Each jaw of a welding earth clamp carries one of these, the part that touches the work and takes up its current. Dimensions are from the jaw bolt's axis and the floor of the jaw's channel.

- Channel: 28 mm wide inside, with 2.3 mm corner radii at the floor, ending 18.2 mm ahead of the bolt.
- M8 bolt with a 13 mm hexagon head inside the jaw, one flat facing straight back. The head cannot be reached with a spanner and must not turn.
- A copper braid end, 1.2 mm thick, lies on the floor under this part round the bolt.
- With the jaws shut, it meets its twin about 11.3 mm ahead of the bolt and 14.7 mm above the floor, on a plane that slopes 8.3° down towards the nose.
- Force on the work: 52 to 96 N. Current: 100 A, possibly all through one jaw.
- Two per clamp, 100,000 a year.

100 A calls for copper, and the shape can be had from one folded strip: half-hard, 1.21 mm thick, cropped in a progressive die and folded on a multi-slide.

A flat part lies under the bolt head. From there the strip rises, turns over in a fold of 4.1 mm outside radius and comes down to a short foot on the channel's floor. The work's push therefore goes down two legs instead of bending one. The round fold meets its twin on a line and slides onto plate edges.

The strip is 27 mm wide, so the channel's walls keep it from turning. Beside the 8.4 mm bolt hole it still has 22.5 mm² of copper. Its ends are notched to 23 mm, which lets the foot clear the channel's corner radii.

At the rear a 4 mm tab stands up 6.9 mm from the bolt's axis, 0.4 mm off the head's flat. The head's corners reach 7.5 mm, so it cannot turn past the tab.

The part in CadQuery (millimetres):

```python
"""Contact, in the axes of the lever whose jaw carries it: x = 0 at the clamp's pivot, with the nose towards -x, and z = 0 on the outside of the lever's back.
The jaw bolt's axis is at x = BOLT_X and the channel's floor at z = SHEET."""

from math import cos, radians, sin
import cadquery as cq

SHEET = 1.52  # thickness of the lever's back, whose inside is the channel's floor
PIVOT_Z = 28
SPLAY = 8.3  # each back to the clamp's middle plane, jaws shut
BOLT_X, BOLT_HOLE = -69.3, 8.4
STRIP, CONTACT_W = 1.21, 27  # fills the jaw, whose walls keep it from turning
END_W, KEY_NOTCH, FOOT_NOTCH = 23, 1.5, 6  # the strip's ends are notched, so that the foot clears the channel's corners
FOLD_X, FOLD_R, HEEL_R, REAR_LEAN, FRONT_LEAN = -80, 4.1, 1, 8, 18
KEY_X, KEY_L, FOOT_L = BOLT_X + 6.9, 3, 2  # a tab keys the bolt's head, a foot stands on the lever's back
FOLD_Z = PIVOT_Z - (FOLD_R - FOLD_X * sin(radians(SPLAY))) / cos(radians(SPLAY))  # the folds meet in the middle plane
EYE_T = 1.2
SEAT_Z = SHEET + EYE_T  # the contacts lie on the braid's ends
HEAD_Z = SEAT_Z + STRIP


def contact_run():
    """The strip from the key tab's tip to the foot: each straight length with the angle and inside radius of the bend after it."""
    rear, front = radians(REAR_LEAN), radians(FRONT_LEAN)
    rear_l = (FOLD_Z - HEAD_Z - HEEL_R - (FOLD_R + HEEL_R) * sin(rear)) / cos(rear)
    heel_x = FOLD_X + (FOLD_R + HEEL_R) * cos(rear) - rear_l * sin(rear)
    front_l = (FOLD_Z + (FOLD_R - STRIP - HEEL_R) * sin(front) - SHEET - STRIP - HEEL_R) / cos(front)
    return [(KEY_L, 90, HEEL_R), (KEY_X - HEEL_R - heel_x, 90 + REAR_LEAN, HEEL_R),
            (rear_l, FRONT_LEAN - REAR_LEAN - 180, FOLD_R - STRIP), (front_l, -90 - FRONT_LEAN, HEEL_R)]


def strip(run, end_l, width):
    """A strip bent along the run, with a last straight length after its bends."""
    start_x, start_z, heading = KEY_X + STRIP / 2, HEAD_Z + HEEL_R + run[0][0], -90
    path = cq.Workplane("XZ").moveTo(start_x, start_z)
    for length, angle, radius in run:
        chord = 2 * (radius + STRIP / 2) * sin(radians(abs(angle) / 2))
        toward = radians(heading - angle / 2)
        path = path.polarLine(length, heading).tangentArcPoint((chord * cos(toward), chord * sin(toward)))
        heading -= angle
    path = path.polarLine(end_l, heading).wire().val()
    section = cq.Plane(origin=(start_x, 0, start_z), xDir=(0, 1, 0), normal=(0, 0, -1))
    return cq.Workplane(section).rect(width, STRIP).sweep(path)


whole = contact_run()
foot_bend = radians(90 + FRONT_LEAN) * (HEEL_R + STRIP / 2)  # length along the strip's middle
notched = [(KEY_L - KEY_NOTCH, 90, HEEL_R)] + whole[1:3]
notched_end = whole[3][0] - (FOOT_NOTCH - FOOT_L - foot_bend)

bolt_hole = cq.Workplane("XY", origin=(BOLT_X, 0, HEAD_Z)).circle(BOLT_HOLE / 2).extrude(-STRIP)

result = (
    strip(whole, FOOT_L, END_W)
    .union(strip(notched, notched_end, CONTACT_W))
    .cut(bolt_hole)
)
```
